In a robot's wrist a small gear sits on a 6 mm shaft, some way behind the bearing that takes the shaft's thrust. A nut at the shaft's end clamps everything on it together. Something must fill the gap and pass that force on.

- The gap between the bearing's inner ring and the gear is 11 mm.
- The inner ring is about 10 mm across at its face. The ring outside it stands still.
- A fixed nut with a 13 mm bore surrounds the first 5 mm of the gap.
- The gear's 6 mm bore has a 0.5 mm chamfer, and a keyway 2 mm wide that reaches 4 mm from the axis.
- Clamping force: about 4 kN.
- The shaft turns at up to 3,500 rpm, in grease.
- Two in each robot, 1,600 a year.

The part is a plain sleeve, turned from C45 bar and 11 mm long. Its length places the gear, and its square ends keep the bearing's ring from tilting.

The outside is 9 mm. That stays within the 10 mm face of the inner ring, so the sleeve can't rub on the standing one, and it leaves 2 mm all round inside the fixed nut. The bore is 6.2 mm, which slides over the shaft freely.

With edges broken by 0.2 mm, each end has a flat ring from 6.6 to 8.6 mm, about 24 mm². The bearing's ring meets all of it, but the gear's chamfer and keyway leave about 18.5 mm² at the other end. The clamping force makes 4,000 / 18.5 = 216 MPa there. C45 bears that without hardening.

The part in CadQuery (millimetres):

```python
"""Wrist spacer."""

import cadquery as cq


def sleeve(bore, outside, z0, z1, edge=0.5):
    """The section of a ring with all four edges broken."""
    a, b = bore / 2, outside / 2
    return [(a, z0 + edge), (a + edge, z0), (b - edge, z0), (b, z0 + edge), (b, z1 - edge), (b - edge, z1), (a + edge, z1), (a, z1 - edge)]


WRIST_WHEEL_WIDTH = 6.5
WRIST_WHEEL_BORE = 6
WRIST_SHAFT_BEARING = (6, 19, 12)
WRIST_WHEEL_AT = 146
THRUST_AT = 116.5
THRUST_END = THRUST_AT + WRIST_SHAFT_BEARING[2]
WRIST_SPACER_SECTION = sleeve(WRIST_WHEEL_BORE + 0.2, 9, 0, WRIST_WHEEL_AT - WRIST_WHEEL_WIDTH - THRUST_END, 0.2)

result = (
    cq.Workplane("XZ")
    .polyline(WRIST_SPACER_SECTION)
    .close()
    .revolve(360, (0, 0, 0), (0, 1, 0))
)
```
